This part closes the underside of a welded steel box that carries a container's edge on a port vehicle. Four boxes per vehicle, 240 a year.

Datum: the middle of the box's inner rib; y points outward.

- The box walls measure 950 mm along x, and run from y = −410 to +280 mm outside. The rib is 12.7 mm thick, at y = 0.
- A sprung load detector stands in the box inboard of the rib, within x = ±185 and y = −6 to −200 mm. Rain comes in through its well in the roof.
- The detector's sensor pokes through the rib at x = −125 mm. Its nut and plug, out to y = 40 mm and about 290 mm above the walls' lower edge, must be reachable by hand from below.
- A cross member is welded underneath along x = 341 mm (mirrored on other boxes) and pulls down with up to 6 kN.
- No water may stay in the box.

I make it a flat 6.35 mm S355 plate, laser-cut, 954 × 694 mm. It stands 2 mm proud of the walls all round, which gives the fillet weld a ledge.

Two openings do the work. The inner one, 400 × 270 mm, lies under the whole detector, so rain from the well falls straight through. The outer one, 400 × 200 mm with 30 mm corners, lets a hand and a spanner up to the sensor's nut and plug.

Both stop at x = ±200 mm. That leaves 141 mm of whole plate beside the cross member's weld at 341 mm. Because the openings are centred, one plate serves boxes with the cross member on either side.

Water could still collect inboard of the large opening, so a 20 mm drain hole sits there at y = −350 mm. The outer bay drains through its hand opening.

The part in CadQuery (millimetres):

```python
"""Wide outrigger floor."""

import cadquery as cq

T6 = 6.35
WIDE = 950
OUT_IN = 790
OUT_RIB = 1200
OUT_FACE = 1480


def oblong(w, h, r, at=(0, 0)):
    return cq.Workplane("XY").center(*at).rect(w, h).extrude(T6).edges("|Z").fillet(r)


def outrigger_plan(width):
    return oblong(width + 4, OUT_FACE - OUT_IN + 4, 8, (0, (OUT_FACE + OUT_IN) / 2 - OUT_RIB))


result = (
    outrigger_plan(WIDE)
    # one opening under the load detector, and one in the overhang for a hand to reach its sensor, nut and plug
    .cut(oblong(400, 270, 10, (0, -140)))
    .cut(oblong(400, 200, 30, (0, 145)))
    .cut(cq.Workplane("XY").center(0, -350).circle(20 / 2).extrude(T6))  # drain
)
```
